Phones and other samples of up to 1 kg fall 1 m onto this surface in a barrel chamber, thousands of times, and IEC 60068-2-31 asks for smooth steel 3 mm thick, backed by wood. The chamber is 334 mm wide inside and, measured from the inner face of its rear wall, its end is 401 mm long; M6 screws hold surface and backing from behind, four in a row 12.25 mm from that wall at 46 and 138 mm on both sides of the middle, and two in a row at 389.5 mm, 157 mm from the middle. The welded chamber may be out by half a millimetre, a worn surface is replaced on site, and 120 are needed a year for new machines.

The standard settles the thickness, so this is a flat 3 mm sheet of S235, laser-cut and zinc-plated against rust in handling and storage.

It measures 333 by 398 mm. That leaves 0.5 mm at each side of the chamber, 1 mm at the rear wall and 2 mm at the far end, so a new plate drops in without being forced.

The six holes are 7.5 mm for M6 screws. The 0.75 mm of play all round covers the chamber's half millimetre of error, and the plate is held by clamping, not by its holes. Both rows lie near the edges, with centres 11.25 and 9.5 mm in, so the area where samples land is unbroken steel.

The corners have a 2 mm radius. Nothing is welded or pressed into the plate, which keeps a wearing piece cheap to replace.

The model, in build123d:

```python
"""Impact plate. The origin lies at the middle of the face that samples strike; the backing lies toward +z.
The rear wall's inner face is 200 mm from the origin, toward -y. The constants in y count from the barrel's axis, 237.5 mm from that wall."""

from build123d import *

CHUTE = 275
POCKET = 100
CHAMBER_W = 337
WALL_T = 1.5
LINER_T = 1.5
FLOOR_T = 3
END_BAR = 20
CHUTE_Y, POCKET_Y = CHUTE / 2 + LINER_T, CHUTE / 2 + POCKET  # inner faces of the steel
LEDGE = END_BAR + 3 * WALL_T
END_BAR_Y = (LEDGE / 2 - POCKET_Y, CHUTE_Y + (WALL_T + LEDGE) / 2)
END_HOLE = 7.5
END_SCREW_PITCH = 92
END_SCREW_X = [(k - 1.5) * END_SCREW_PITCH for k in range(4)]  # from a chamber's middle
WINDOW_SCREW_X = (-157, 157)  # at the far end the plate is held at its corners, beside the side walls
FLOOR_SCREWS = [(x, y) for row, y in zip((END_SCREW_X, WINDOW_SCREW_X), END_BAR_Y) for x in row]
FLOOR_ENDS = (1 - POCKET_Y, CHUTE_Y + LEDGE - 2)
FLOOR_Y, FLOOR_SIZE = sum(FLOOR_ENDS) / 2, (CHAMBER_W - 2 * WALL_T - 1, FLOOR_ENDS[1] - FLOOR_ENDS[0])
CUT = Mode.SUBTRACT
thickness = FLOOR_T

with BuildPart() as sheet:
    with BuildSketch():
        RectangleRounded(*FLOOR_SIZE, 2)
        with Locations(*[(x, y - FLOOR_Y) for x, y in FLOOR_SCREWS]):
            Circle(END_HOLE / 2, mode=CUT)
    extrude(amount=thickness)

result = sheet.part
```
